This plate closes the motor end of a vane pump's stage, holds a shaft bearing and carries the coupling housing. Datum: shaft axis at the inner face, x outward; angles from +y to +z.
- Cast-iron cylinder: bore centre at y −8, z −6. About it, on R80: M8 at 42.5/135/235/305°, Ø6 pins at 0/180°. O-ring 140×2.
- At assembly the plate is shifted to set a 0.05 rotor gap, then pinned.
- Needle bearing 35×47×17 from x 8, loaded with 1,265 N; seal 35×52×8 ending at x 43; shaft sleeve Ø35.
- Coupling housing: face x 39, register Ø70, M8 on R47 at 90/210/330°.
- Oil: M10×1 banjo facing +x at (24, −67, 3). It feeds the bearing, the rotor's Ø10 slot-root holes on R24, and each cell as the inlet shuts at 157°. Three vanes; rotor Ø115.9.
- 80 °C. 3,000 a year.

The plate must hold the rotor 0.05 mm from the bore, hot or cold. An aluminium plate would grow 160 × 12 × 10⁻⁶ × 60 = 0.12 mm more than the iron cylinder between the two pins. It is cast iron, sand cast, turned, milled and ground on its inner face.

Ø9 bolt holes let the plate shift 0.5 mm each way before it is pinned. The model shows the pins' holes finished, but they are drilled and reamed through plate and cylinder together, once the gap is set and the bolts are tight: made earlier, they would no longer meet. The bores step up outward, 38, 47, 52, so bearing and seal go in from outside. Their seats and the Ø70 spigot are turned in one holding, which keeps the coupling in line with the bearing.

A slanting oil way, narrowed to Ø3, opens between bearing and seal. The oil passes through the needles into a well, Ø68 × 4, which joins the slot roots, so a sinking vane passes its oil to the rising ones. A channel 1 deep leads on past the rotor's rim at 280°. A cell arrives there just as its trailing vane, 120° behind, passes the inlet's end at 157°.

The model, in FreeCAD:

```python
"""Drive end plate."""

import math
import FreeCAD as App
import Part
from FreeCAD import Vector

DRAFT, CAST_R = 1, 3
SAND_STOCK = 3
SPOT_D = 20
SPOT_DEPTH = 1.6
DRILL_POINT, HSS_POINT, TAP_RUN_OUT = 140, 118, 3  # degrees; pitches of core hole under a thread
WASHER_T = 1
PITCH = {4: 0.7, 5: 0.8, 6: 1, 8: 1.25, 10: 1.5}
CLEAR = {4: 4.5, 5: 5.5, 6: 6.6, 8: 9}
OIL_THREAD, OIL_THREAD_L = (10, 1), 10
GROOVE_W = 2.7
GROOVE_DEPTH = 1.5
OFFSET = (-8, -6)  # of the bore from the shaft: 10 in all
BARREL_R = 82
FIN_R = 99
BOLT_R = 80
BOLT_ANGLES = (42.5, 135, 235, 305)
PIN_ANGLES = (0, 180)
BOLT_BOSS_D = 18
PIN_BOSS_D = 14
PIN_SLIP = 6.02
LEAD_IN = (1.5, 0.5)
END_CHAMFER = 1
PLATE_T = 17
HUB_D = 74
HUB_L = 43
SPIGOT_D = 70
SPIGOT_PLAY = 0.12
POST_L = 39
BOLT_SEAT = PLATE_T - SPOT_DEPTH
BEARING_D, BEARING_W, BEARING_AT = 47, 17, 8  # RNA 4906
SEAL_D = 52
SEAL_W = 8
SEAL_AT = HUB_L - SEAL_W
BEARING_SEAT, BEARING_CLIP_D, BEARING_CLIP_T, CLIP_PLAY = 46.98, 49.5, 1.75, 0.1  # N6, and a DIN 472 groove
FEED_AT, FEED_V, FEED_H, FEED_BOSS_W = 31, 67, 3, 21
OIL_PORT_DEPTH = 15
OIL_WAY_SLANT = 26
OIL_WAY_D = 5
OIL_WAY_L = 33
OIL_JET_L = 49
NUT_ROOM_AT, NUT_ROOM_DEPTH = 9.5, 6  # the oil boss is cut away under the banjo's nut
JET_D, SLEEVE_HOLE, PLATE_RING = 3, 38, 140
WELL_D, WELL_DEPTH = 68, 4  # joins the roots of the slots: a sinking vane passes its oil to the rising ones with 0.3 bar
CHANNEL_W, CHANNEL_DEPTH, CHANNEL_TO, CHANNEL_ANGLE = 3, 1, 60, 280  # opens into a cell just as it is shut off from the inlet
POST_R, POST_D, POST_ANGLES, POST_THREAD_L = 47, 28, (90, 210, 330), 18
HUB_BORE = [(HUB_L, SEAL_D / 2 + LEAD_IN[1]), (HUB_L - END_CHAMFER, SEAL_D / 2), (SEAL_AT, SEAL_D / 2), (SEAL_AT, BEARING_SEAT / 2 + LEAD_IN[1]),
            (SEAL_AT - END_CHAMFER, BEARING_SEAT / 2), (BEARING_AT, BEARING_SEAT / 2), (BEARING_AT, SLEEVE_HOLE / 2), (0, SLEEVE_HOLE / 2)]
SPIGOT_R = (SPIGOT_D - SPIGOT_PLAY) / 2
PLATE_SPIGOT = [(HUB_L, SPIGOT_R - 0.5), (HUB_L - 0.5, SPIGOT_R), (POST_L, SPIGOT_R)]
COWL_R = 116
BANJO_W = 12
BANJO_MID = WASHER_T + BANJO_W / 2
X = Vector(1, 0, 0)
Y = Vector(0, 1, 0)
O = Vector(0, 0, 0)
MIDDLE = Vector(0, *OFFSET)


def around(x, r, angle):
    """A point at a radius and an angle about the x axis."""
    return Vector(x, r * math.cos(math.radians(angle)), r * math.sin(math.radians(angle)))


def turned(profile):
    """Revolves (length, radius) corners about X."""
    points = [Vector(length, r, 0) for length, r in profile]
    return Part.Face(Part.makePolygon(points + points[:1])).revolve(O, X, 360)


def drill(places, way, d, depth):
    return [Part.makeCylinder(d / 2, depth, p, way) for p in places]


def stepped_hole(places, way, steps, point=DRILL_POINT):
    """Blind holes of (diameter, depth) steps, the last ending in the drill's point."""
    tops = [0, *(depth for _, depth in steps)]
    wall = [corner for top, (d, depth) in zip(tops, steps) for corner in ((top, d / 2), (depth, d / 2))]
    hole = turned([(0, 0), *wall, (tops[-1] + wall[-1][1] / math.tan(math.radians(point / 2)), 0)])
    return [hole.transformed(App.Placement(p, App.Rotation(X, way)).toMatrix()) for p in places]


def core_hole(d, pitch):
    return round(d - pitch + 0.01, 1)


def tap(places, way, d, depth):
    """Blind coarse threads."""
    return stepped_hole(places, way, [(d, depth), (core_hole(d, PITCH[d]), depth + TAP_RUN_OUT * PITCH[d])])


def slot(a, b, r, amount):
    """A slot between the centres of its ends, raised along x."""
    along = (b - a).normalize() * r
    side = along.cross(X)
    wire = Part.Wire([
        Part.LineSegment(a + side, b + side).toShape(),
        Part.Arc(b + side, b + along, b - side).toShape(),
        Part.LineSegment(b - side, a - side).toShape(),
        Part.Arc(a - side, a - along, a + side).toShape(),
    ])
    return Part.Face(wire).extrude(X * amount)


def outline(x, rounds, inset):
    """A closed outline across x, of (centre, radius) arcs that touch each other.

    Hollow arcs have a negative radius. A third value is the angle
    that the flat after the arc faces.
    """
    ends = []
    for k, (centre, r, *flat) in enumerate(rounds):
        way = (rounds[(k + 1) % len(rounds)][0] - centre) * (1 if r > 0 else -1)
        ends.append(flat[0] if flat else math.degrees(math.atan2(way.z, way.y)))
    arcs = []
    for k, (centre, r, *flat) in enumerate(rounds):
        start = ends[k - 1]
        sweep = (ends[k] - start) % 360 if r > 0 else -((start - ends[k]) % 360)
        arcs.append([centre + around(x, r - inset, start + sweep * t) for t in (0, 0.5, 1)])
    edges = []
    for k, arc in enumerate(arcs):
        last = arcs[k - 1][2]
        if (arc[0] - last).Length > 0.001:
            edges.append(Part.LineSegment(last, arc[0]).toShape())
        edges.append(Part.Arc(*arc).toShape())
    return Part.Wire(edges)


def raise_up(x, rounds, amount, taper):
    """Raises an outline along x, and drafts the sides."""
    inset = amount * math.tan(math.radians(taper))
    return Part.makeLoft([outline(x, rounds, 0), outline(x + amount, rounds, inset)], True, True)


def beside(core, at, r, blend):
    """The angle from a round boss on a round core to the centre of the fillet between them."""
    reach = core + blend
    return math.degrees(math.acos((reach ** 2 + at ** 2 - (r + blend) ** 2) / (2 * reach * at)))


DRIVE_MOUTH = Vector(FEED_AT - BANJO_MID, -FEED_V, FEED_H)
OIL_WAY = App.Rotation(Vector(0, 0, 1), -OIL_WAY_SLANT).multVec(Vector(0, -1, 0))
NUT_ROOM = DRIVE_MOUTH - Vector(NUT_ROOM_DEPTH, 0, NUT_ROOM_AT + SPOT_D / 2)
OIL_WAY_START = Vector(FEED_AT, -BEARING_D / 2, FEED_H) - OIL_WAY * (OIL_WAY_D / 2)


def joint_outline(grow):
    """The barrel with its bosses for bolts and pins."""
    core = BARREL_R + grow
    bosses = [(a, BOLT_BOSS_D) for a in BOLT_ANGLES] + [(a, PIN_BOSS_D) for a in PIN_ANGLES]
    rounds = []
    for a, d in sorted(bosses):
        r = d / 2 + grow
        turn = beside(core, BOLT_R, r, CAST_R)
        rounds += [
            (MIDDLE + around(0, core + CAST_R, a - turn), -CAST_R),
            (MIDDLE + around(0, BOLT_R, a), r),
            (MIDDLE + around(0, core + CAST_R, a + turn), -CAST_R),
            (MIDDLE, core),
        ]
    return rounds


def hub_outline():
    """The hub with the posts of the coupling housing, the oil boss and a spare one."""
    blend, corner = CAST_R + 0.3, 4
    core, post = HUB_D / 2 + 4, POST_D / 2 + 0.8
    reach = core + blend
    posts = [around(0, POST_R, a) for a in POST_ANGLES]
    turn = beside(core, POST_R, post, blend)

    # oil boss
    oil_end = -(FEED_V + SPOT_D / 2 - 0.5)
    oil_top = FEED_H / 2 + (FEED_BOSS_W + FEED_H) / 2
    oil_bottom = FEED_H / 2 - (FEED_BOSS_W + FEED_H) / 2
    oil_hub = Vector(0, -math.sqrt(reach ** 2 - (oil_top + blend) ** 2), oil_top + blend)
    drop = posts[1].z - (oil_bottom - blend)
    oil_post = Vector(0, posts[1].y - math.sqrt((post + blend) ** 2 - drop ** 2), oil_bottom - blend)

    # spare boss
    angle, length, width = 140, 58, 13
    lean = math.degrees(math.asin((width / 2 + blend) / reach))
    along = around(0, length - corner, angle)
    across = around(0, width / 2 - corner, angle + 90)

    return [
        (posts[0], post),
        (around(0, reach, POST_ANGLES[0] + turn), -blend),
        (O, core),
        (around(0, reach, angle - lean), -blend, angle - 90),
        (along - across, corner, angle),
        (along + across, corner, angle + 90),
        (around(0, reach, angle + lean), -blend),
        (O, core),
        (oil_hub, -blend, 90),
        (Vector(0, oil_end + corner, oil_top - corner), corner, 180),
        (Vector(0, oil_end + corner, oil_bottom + corner), corner, 270),
        (oil_post, -blend),
        (posts[1], post),
        (around(0, reach, POST_ANGLES[1] + turn), -blend),
        (O, core),
        (around(0, reach, POST_ANGLES[2] - turn), -blend),
        (posts[2], post),
        (around(0, reach, POST_ANGLES[2] + turn), -blend),
        (O, core),
        (around(0, reach, POST_ANGLES[0] - turn), -blend),
    ]


def drive_plate_casting():
    """Parted on the stock of its inner face."""
    # room for the banjo on the oil boss
    floor, wall = DRIVE_MOUTH.x + SPOT_DEPTH, -FEED_V - 10 + 46 / 2
    low = FEED_H / 2 - 32 / 2
    slope = (HUB_L - floor) * math.tan(math.radians(2 * DRAFT))
    step = Part.Face(Part.makePolygon([
        Vector(floor, wall, low),
        Vector(HUB_L, wall + slope, low),
        Vector(HUB_L, wall - 46, low),
        Vector(floor, wall - 46, low),
        Vector(floor, wall, low),
    ])).extrude(Vector(0, 0, 32))
    foot = Vector(floor, wall, FEED_H / 2)
    step = step.makeFillet(CAST_R, [e for e in step.Edges if (e.CenterOfMass - foot).Length < 0.001])

    casting = raise_up(-SAND_STOCK, joint_outline(0.1), PLATE_T + SAND_STOCK, 1.5 * DRAFT)
    casting = casting.makeFillet(1.5, [e for e in casting.Edges if abs(e.CenterOfMass.x - PLATE_T) < 0.001])
    hub = raise_up(PLATE_T, hub_outline(), POST_L - PLATE_T, 2 * DRAFT)
    casting = casting.fuse(hub).removeSplitter()
    centre = MIDDLE + X * PLATE_T
    casting = casting.makeFillet(CAST_R, [
        e for e in casting.Edges
        if abs(e.CenterOfMass.x - PLATE_T) < 0.001 and (e.Vertexes[0].Point - centre).Length < BOLT_R - CAST_R
    ])
    return casting.cut(step)


plate = drive_plate_casting()
plate = plate.fuse(turned([(POST_L, 0), (HUB_L, 0), *PLATE_SPIGOT])).removeSplitter()

bolts = [MIDDLE + around(0, BOLT_R, a) for a in BOLT_ANGLES]
cuts = [
    Part.makeBox(HUB_L - DRIVE_MOUTH.x, FIN_R + SPOT_D / 2 - FEED_V, 2 * FEED_BOSS_W,
                 Vector(DRIVE_MOUTH.x, -FIN_R, -FEED_BOSS_W)),
    slot(NUT_ROOM, NUT_ROOM - Vector(0, 0, SPOT_D), SPOT_D / 2, HUB_L),
]
cuts += drill([O], -X, 2 * COWL_R, SAND_STOCK)
cuts += drill(bolts, X, CLEAR[8], PLATE_T)
cuts += drill([p + X * BOLT_SEAT for p in bolts], X, SPOT_D, HUB_L)
cuts += drill([MIDDLE + around(0, BOLT_R, a) for a in PIN_ANGLES], X, PIN_SLIP, PLATE_T)
# seats of bearing, circlip, seal and O-ring
cuts.append(turned([(HUB_L, 0), *HUB_BORE, (0, 0)]))
cuts += drill([X * (BEARING_AT + BEARING_W)], X, BEARING_CLIP_D, BEARING_CLIP_T + CLIP_PLAY)
cuts.append(Part.makeCylinder(PLATE_RING / 2 + GROOVE_W, GROOVE_DEPTH, MIDDLE, X).cut(
    Part.makeCylinder(PLATE_RING / 2, GROOVE_DEPTH, MIDDLE, X)))
# oil port; the well and the channel that wet the rotor's face
cuts += stepped_hole([DRIVE_MOUTH], -X, [(OIL_THREAD[0], OIL_THREAD_L), (core_hole(*OIL_THREAD), OIL_PORT_DEPTH)])
cuts += drill([O], X, WELL_D, WELL_DEPTH)
cuts.append(slot(O, around(0, CHANNEL_TO, CHANNEL_ANGLE), CHANNEL_W / 2, CHANNEL_DEPTH))
# the oil way with its jet, drilled from between bearing and seal
cuts += stepped_hole([OIL_WAY_START], OIL_WAY, [(OIL_WAY_D, OIL_WAY_L)], HSS_POINT)
cuts += drill([OIL_WAY_START], OIL_WAY, JET_D, OIL_JET_L)
cuts += tap([around(POST_L, POST_R, a) for a in POST_ANGLES], -X, 8, POST_THREAD_L)
for tool in cuts:
    plate = plate.cut(tool)

result = plate.removeSplitter()
Part.show(result)
```
